A compressor's upright shaft stands with its lower end in oil and turns at 2,880 rpm. It is hollow, and its bearings are fed from the inside. Design the insert at its lower end that makes the oil climb.

Heights are from the shaft's lower end. The iron shaft has a 10.00 mm seat up to 9 mm, then a 9.8 mm bore up to 76 mm. Holes of 3 mm lead from the bore to the bearings at 22, 46 and 70 mm; do not cover them. The oil stands 46 mm above the shaft's end, and the vessel's floor lies 9 mm below it.

The insert turns with the shaft and can never be reached again once the vessel is welded. It works in mineral oil and helium at up to 110 °C. We need 400 a year.

Oil that spins in a hollow shaft climbs its wall, provided it enters near the axis. So the insert needs a small central inlet and something that makes the oil turn.

The inlet is 5 mm wide. Between its edge and the bore's wall, spinning can lift oil by 302² × (0.0049² − 0.0025²) / (2 × 9.81) = 0.083 m. The highest hole lies only 24 mm above the oil level, so there is a good reserve.

A flat paddle, 9 mm wide and 2 mm thick, drives the oil round in either direction of rotation. The inlet is drilled 3 mm into its root and so opens on both sides of it. The paddle ends at 19 mm, just below the first hole.

The plug is 10.05 mm thick and pressed in over 7 mm; a 12.7 mm collar stops it at the shaft's end. I turn it from brass C360 and mill the paddle. Brass expands more than iron, so the fit tightens as it warms.

The part in CadQuery (millimetres):

```python
"""Oil pickup. Oil enters on the axis, and the paddle spins it up the shaft's bore. z = 0 is the shaft's end."""

import cadquery as cq

PICKUP_D = 10
PICKUP_PRESS = 0.05
PICKUP_L = 7
PICKUP_COLLAR = (12.7, 2)
PICKUP_INLET_D = 5
PICKUP_INLET_L = 12
PADDLE = (9, 2, 19)  # width, thickness, top


def drill(d, z0, depth):
    """A blind hole that ends in the drill's point."""
    return (
        cq.Workplane("XZ")
        .polyline([(0, z0), (d / 2, z0), (d / 2, z0 + depth), (0, z0 + depth + 0.3 * d)])
        .close()
        .revolve(360, (0, 0), (0, 1))
    )


paddle = (
    cq.Workplane("XY", origin=(0, 0, PICKUP_L))
    .circle(PADDLE[0] / 2)
    .extrude(PADDLE[2] - PICKUP_L)
    .intersect(cq.Workplane("XY").box(PICKUP_D, PADDLE[1], 2 * PADDLE[2]))
)

pickup = (
    cq.Workplane("XY")
    .circle(PICKUP_COLLAR[0] / 2)
    .extrude(-PICKUP_COLLAR[1])
    .union(cq.Workplane("XY").circle((PICKUP_D + PICKUP_PRESS) / 2).extrude(PICKUP_L))
    .faces(">Z")
    .edges()
    .chamfer(0.25)
    .union(paddle)
    .cut(drill(PICKUP_INLET_D, -PICKUP_COLLAR[1], PICKUP_INLET_L))
)

result = pickup
```
